A tow hook swings between two lugs at the back of a tug. This part carries the lugs on the vehicle's 3 mm rear wall and limits the hook's swing. Heights are from the hook's pivot, which lies 41 mm behind the wall.

- Four M6 screws, 50 mm either side of the middle, 2 mm up and 62 mm down.
- Lugs: two, 8 mm thick, with outer faces 31 mm apart. Their locating tabs are 18 mm high, centred 41 mm down.
- The hook's 12 mm thick tail passes through to the inside. Shut, its top edge is 20 mm down. At its 33 degree limit, its lower edge is 69.5 mm down at the wall.
- A guard 79 mm wide joins on top, up to 32 mm.
- A closing spring's M5 stud sits 100 mm down.
- Pull 320 N, up to 48 degrees to either side, about 100 mm behind the wall.
- 150 a year.

The 3 mm wall is too thin to hold the lugs, so a 6 mm plate of S235 spreads their load to the four screws. It is cut flat by laser and welded to lugs and guard.

A pull at 48 degrees has a side part of 320 × sin 48° = 238 N. At 100 mm it twists the plate with 24 N m. The screws on one side resist it 112 mm from the far edge, with about 105 N each. The straight part of the pull adds about as much to the upper two, so M6 is ample.

One slot, 14 mm wide, lets the hook's tail through. Its ends lie 20 and 69.5 mm below the pivot and are the hook's two stops, so no separate stops are needed. A wider notch across the slot takes the lugs' tabs.

The plate is 124 mm wide at the screws and steps in to 79 mm above for the guard. Below, it tapers to the stud's hole, where little load remains.

The part in build123d (millimetres):

```python
"""Hook plate."""

import math
from build123d import *

DECK = 400
WALL = 3
FUNNEL_Y = 955
TAB_PLAY = 0.25
HOOK_Y = 996
HOOK_Z = 368
HOOK_W = 70
HOOD_GAP = 1.5
HOOK_LIFT = 33
LEVER_T = 12
LEVER_TAIL = (-108, -36, -20)
HOOK_LUG_X = 7.5
HOOK_LUG_T = 8
LUG_TAB = (-50, -32)
CLEVIS_T, CLEVIS_W, CLEVIS_Z, CLEVIS_BOLTS = 6, 124, (13, -74, -110), (100, 64)  # the plate's shoulder, and the heights between which it tapers
HOOK_WALL = FUNNEL_Y - HOOK_Y
ANGLE_Z = 338
ANCHOR_Z = -100
CLEAR = {3: 3.4, 4: 4.5, 5: 5.5, 6: 6.6, 8: 9, 10: 11}
SIDES = (1, -1)


def sin(degrees):
    return math.sin(math.radians(degrees))


def cos(degrees):
    return math.cos(math.radians(degrees))


def grid(size, centre=(0, 0)):
    return [(centre[0] + i * size[0] / 2, centre[1] + j * size[1] / 2) for i in SIDES for j in SIDES]


def outline(points):
    """A closed outline of (x, y) or (x, y, corner radius)."""
    with BuildSketch() as sketch:
        with BuildLine():
            Polyline(*[p[:2] for p in points], close=True)
        make_face()
        for p in points:
            if len(p) > 2:
                fillet(sketch.vertices().sort_by_distance(p[:2])[0], p[2])
    return sketch.sketch


CLEVIS_HOLES = grid(CLEVIS_BOLTS, (0, ANGLE_Z))
SLOT_LOW = LEVER_TAIL[1] / cos(HOOK_LIFT) + HOOK_WALL * sin(HOOK_LIFT) / cos(HOOK_LIFT)
CLEVIS_HALF = HOOK_LUG_X + HOOK_LUG_T
HOOD_HALF, HOOD_TOP = HOOK_W / 2 + HOOD_GAP + WALL, DECK - HOOK_Z

shoulder, taper, bottom = CLEVIS_Z
half = [(HOOD_HALF, HOOD_TOP, 2 * WALL), (HOOD_HALF, shoulder, 3), (CLEVIS_W / 2, shoulder, 5), (CLEVIS_W / 2, taper, 5), (10, bottom, 10)]
with BuildPart() as plate:
    with BuildSketch():
        add(outline([*((-x, *rest) for x, *rest in half), *half[::-1]]))
        with Locations((0, SLOT_LOW)):  # the ends of this slot stop the hook
            Rectangle(LEVER_T + 2, LEVER_TAIL[2] - SLOT_LOW, align=(Align.CENTER, Align.MIN), mode=Mode.SUBTRACT)
        with Locations((0, sum(LUG_TAB) / 2)):  # notches for the lugs' tabs
            Rectangle(2 * CLEVIS_HALF + TAB_PLAY, LUG_TAB[1] - LUG_TAB[0] + TAB_PLAY, mode=Mode.SUBTRACT)
    extrude(amount=CLEVIS_T)
    for places, d in (([(x, z - HOOK_Z) for x, z in CLEVIS_HOLES], CLEAR[6]), ([(0, ANCHOR_Z)], 5)):
        with Locations(*places):
            Hole(d / 2)

result = plate.part
```
